A parachute bag lies in a bay across a UAV's wing. Ahead of it are the spar tube, the lid's latch and wiring, none of which may catch the canopy. A partition must separate them.

Requirements, in mm from the middle (x), the trailing edge (y) and the belly (z up):
- The bay's opening ends at y = 158. Two frame walls ahead end at y = 162.5 and should bear on the partition.
- It reaches from x = −178 to x = 350, where other walls stand.
- Skins' insides: belly at z = −1, back at z = −32 to −34.
- The latch housing passes through at x = 55.5 to 87, from z = −16 up to the belly.
- Two 20 mm fabric tapes, which throw out the 170 g bag, are bonded to its rear face.
- Yearly need: 100.

Only 4.5 mm lies between the opening and the frame walls, and the load is light, so 2 mm plywood is enough. It stands at y = 160.5 to 162.5: 2.5 mm ahead of the opening's edge, with the frame walls bearing on its front.

The wall is 528 mm long and 31 to 33 mm high, and its lower edge follows the back skin with 0.05 mm for glue at the rear face. The edge is cut square and the skin falls away forward, so the gap grows to about 0.6 mm at the front face, and the glue must be one that fills it. It has no lightening or cable holes, because a fold of canopy could find any of them. The one opening is a notch for the latch housing, open to the belly so that the housing drops in from above; 0.1 mm of play on each side leaves no gap that cloth could enter.

Laser cutting gives the long curved edge without a tool. Varnish covers all but the glue faces.

The part in FreeCAD (millimetres):

```python
"""Chute front wall, drawn flat: x is the brief's x, y is the brief's z, and z runs rearward from the front face (the brief's y = 162.5)."""

import math
import FreeCAD as App
import Part
from FreeCAD import Vector

SKIN = 1.0
TAIL = 2.1  # thickness of the trailing edge, with its bond line
CREST = 0.3  # place of the deepest point, as a share of the chord
REFLEX = 3  # the back runs out level with the belly, so that the wing trims without a tail
GLUE = 0.05  # bond line round ribs and webs
THIN_PLY = 2
PLY = 3
JOINT_X = 409
AXIS_Z = -11  # the leading edge and the propeller shaft lie this far under the belly
# x, front, rear, nose, depth
ROOT_ROW = (30, 497, 0, -AXIS_Z, 72)
JOINT_ROW = (JOINT_X, 340, 0, -AXIS_Z, 46)
SLOT_PLAY = 0.2
OUTER_RIB_X = 350
CHUTE_END_X = -181
CHUTE_FRONT_Y = 160.5
LATCH_X, LATCH_BASE = (55.5, 87), -16


def on_section(row, t):
    """A point (y, z) of the back, from the nose (t = 0) to the trailing edge."""
    _, front, rear, nose, depth = row
    chord = front - rear
    if t < 0.4:
        turn = t / 0.4 * math.pi / 2
        return front - CREST * chord * (1 - math.cos(turn)), -nose - (depth - nose) * math.sin(turn)
    v = (t - 0.4) / 0.6
    return front - chord * (CREST + (1 - CREST) * v), -TAIL - (depth - TAIL) * (1 - REFLEX * v * v + (REFLEX - 1) * v**3)


def contour(row, wall, steps):
    """Back of one row, from the nose to the trailing edge, lying a wall inside the surface."""
    points = []
    for k in range(steps + 1):
        (y, z), (y0, z0), (y1, z1) = (on_section(row, k / steps + e) for e in (0, -1e-4, 1e-4))
        inward = wall / math.hypot(y1 - y0, z1 - z0)
        points.append((y + (z1 - z0) * inward, z - (y1 - y0) * inward))
    return points


def contour_at(x, wall, steps):
    """The same anywhere along the span; the surface is ruled from row to row."""
    a, b, x = ROOT_ROW, JOINT_ROW, max(abs(x), ROOT_ROW[0])
    f = (x - a[0]) / (b[0] - a[0])
    return [(p[0] + f * (q[0] - p[0]), p[1] + f * (q[1] - p[1])) for p, q in zip(contour(a, wall, steps), contour(b, wall, steps))]


def height(x, y):
    """z of the back, on its inside."""
    points = contour_at(x, SKIN, 200)[::-1]
    k = next(i for i, p in enumerate(points) if p[0] > y)
    (y0, z0), (y1, z1) = points[k - 1], points[k]
    return z0 + (z1 - z0) * (y - y0) / (y1 - y0)


def bottom(a, b, steps=10):
    """Points along the lower edge of the wall, clear of the back at both of its faces."""
    faces = (CHUTE_FRONT_Y, CHUTE_FRONT_Y + THIN_PLY)
    places = [a + (b - a) * k / steps for k in range(steps + 1)]
    return [Vector(x, max(height(x, y) for y in faces) + GLUE, 0) for x in places]


def spline(points):
    curve = Part.BSplineCurve()
    curve.interpolate(points)
    return curve.toShape()


# it parts the canopy from the spar, the latch and the wiring
left = bottom(CHUTE_END_X + PLY, -ROOT_ROW[0])
right = bottom(ROOT_ROW[0], OUTER_RIB_X)

# the belly is flat here, and the latch slot is open to it
x0, x1 = LATCH_X[0] - SLOT_PLAY / 2, LATCH_X[1] + SLOT_PLAY / 2
slot_base = LATCH_BASE - SLOT_PLAY / 2
top = Part.makePolygon([
    right[-1],
    Vector(OUTER_RIB_X, -SKIN, 0),
    Vector(x1, -SKIN, 0),
    Vector(x1, slot_base, 0),
    Vector(x0, slot_base, 0),
    Vector(x0, -SKIN, 0),
    Vector(CHUTE_END_X + PLY, -SKIN, 0),
    left[0],
])

outline = Part.Wire([spline(left), Part.makeLine(left[-1], right[0]), spline(right)] + top.Edges)
wall = Part.Face(outline).extrude(Vector(0, 0, THIN_PLY))

result = wall
Part.show(result)
```
